Torque and push pass through this part of a citrus juicer, between the reamer above and the last gear below. Heights are from the table, in mm.
- It turns and slides in the neck of the motor housing. The bore is 17.2 across at its top, 79, and 16.7 at its lower end, 55.4. The neck is 23 across outside; lugs beside it top out at 72.
- The gear has a hexagon, 11 across flats, from a flat web at 52.4 up to 92. It lifts the spindle with 13.5 N and sinks by 3.5 when pressed.
- The reamer has a hexagon socket, 12.2 across flats and 60 deep, and must sit at 118.
- The jug goes over it through an opening 30 across.
- Loads: 150 N down and 1.6 N m, either way round.
- A 50 N pull must not remove it.
- Juice drips down it and must stay out of the bore.
- 200,000 a year.

The spindle runs without oil in a plastic neck, so I mould it in acetal, with about 0.15 mm of gap a side. It stands on the gear's web, keyed by a hexagon socket. Above, a shoulder at 118 mm bears the reamer and a hexagon of 12 mm drives it.

There is no rubbing seal. A cap 29 mm across covers the neck, and its skirt hangs 1.5 mm below the neck's edge at rest and 5 mm when pressed. It still clears the lugs by 2 mm and passes the jug's opening.

The cap protects only while it is there. So the lower end has a groove for a 16 mm circlip, which stops against the bore's lower end and can't be reached from outside. A 50 N pull and the 13.5 N from below put 63.5/19.6 = 3.2 MPa on the groove's flank. The groove needs two small slides in the mould. Hollows along the axis keep the walls even.

The part in FreeCAD (millimetres):

```python
"""Spindle."""

from math import cos, radians, sin, tan

import FreeCAD as App
import Part
from FreeCAD import Vector

WALL, THIN = 2, 1.5
DRAFT = 0.6
STEM_D, CAP_D, CAP_Z = 16.4, 29, (77.5, 85.5)
STEM_TOP, JOURNAL_D, DRIVE_AF, DRIVE_TOP = 118, 17, 12, 152
RING_SHAFT, RING_BORE, RING_GROOVE = 16, 15.2, 1.1  # the spindle's end and its groove, for a circlip DIN 471 16 x 1
SHAFT_AF = 11
SHAFT_TOP = 92
OUTPUT_Z = (47.7, 55.1)
SEATED = 0.15


def slope(angle):
    return tan(radians(angle))


WEB_Z = sum(OUTPUT_Z) / 2 - WALL / 2
WEB_TOP = WEB_Z + WALL
RING_Z = WEB_TOP + WALL


def outline(corners):
    """A polygon; a corner's third number is its radius."""
    points = [Vector(c[0], 0, c[1]) for c in corners]
    count = len(points)
    edges = []
    last = points[0]  # the first corner is sharp
    for i in range(1, count + 1):
        corner, point = corners[i % count], points[i % count]
        if len(corner) > 2:
            radius = corner[2]
            back = (points[i - 1] - point).normalize()
            ahead = (points[(i + 1) % count] - point).normalize()
            half = back.getAngle(ahead) / 2
            start = point + back * (radius / tan(half))
            middle = point + (back + ahead).normalize() * (radius / sin(half) - radius)
            end = point + ahead * (radius / tan(half))
            edges.append(Part.LineSegment(last, start).toShape())
            edges.append(Part.Arc(start, middle, end).toShape())
            last = end
        else:
            edges.append(Part.LineSegment(last, point).toShape())
            last = point
    return Part.Face(Part.Wire(edges))


def turned(*corners):
    return outline(corners).revolve(Vector(0, 0, 0), Vector(0, 0, 1), 360)


def post(d, root, tip):
    """A drafted round post or core pin, d across at its root."""
    height = tip - root
    return Part.makeCone(d / 2, d / 2 - height * slope(DRAFT), height, Vector(0, 0, root))


def hexagon(flats, root, tip):
    wires = []
    for across, z in ((flats, root), (flats - 2 * (tip - root) * slope(DRAFT), tip)):
        r = across / 2 / cos(radians(30))
        points = [Vector(r * cos(radians(a)), r * sin(radians(a)), z) for a in range(0, 360, 60)]
        wires.append(Part.makePolygon(points + points[:1]))
    return Part.makeLoft(wires, True, True)


def rod(d, z0, z1):
    return Part.makeCylinder(d / 2, z1 - z0, Vector(0, 0, z0))


r, under, low = CAP_D / 2, CAP_Z[1] - THIN, RING_Z + RING_GROOVE
spindle = turned(
    (0, low),
    (JOURNAL_D / 2 - (under - low) * slope(DRAFT), low),
    (JOURNAL_D / 2, under),
    (r - THIN - 0.4, under, 0.4),
    (r - THIN, CAP_Z[0]),
    (r, CAP_Z[0]),
    (r - 0.5, CAP_Z[1], 1.5),
    (STEM_D / 2 + 0.1, CAP_Z[1], 0.5),
    (STEM_D / 2 - 0.25, STEM_TOP),
    (0, STEM_TOP),
)
drive = hexagon(DRIVE_AF, STEM_TOP, DRIVE_TOP)
drive = drive.makeChamfer(0.8, [e for e in drive.Edges if e.BoundBox.ZMin > DRIVE_TOP - 0.01])
spindle = spindle.fuse(drive)
# It stands on the output gear's web, and a circlip under the neck's sleeve keeps its cap over the neck for good
spindle = spindle.fuse(rod(RING_BORE, RING_Z, low)).fuse(rod(RING_SHAFT, WEB_TOP, RING_Z))
spindle = (
    spindle.cut(hexagon(SHAFT_AF + SEATED, WEB_TOP, SHAFT_TOP + 1))
    .cut(post(SHAFT_AF - 1, SHAFT_TOP, STEM_TOP - WALL))
    .cut(post(DRIVE_AF - 4, STEM_TOP - WALL, DRIVE_TOP - WALL))
)

result = spindle.removeSplitter()
Part.show(result)
```
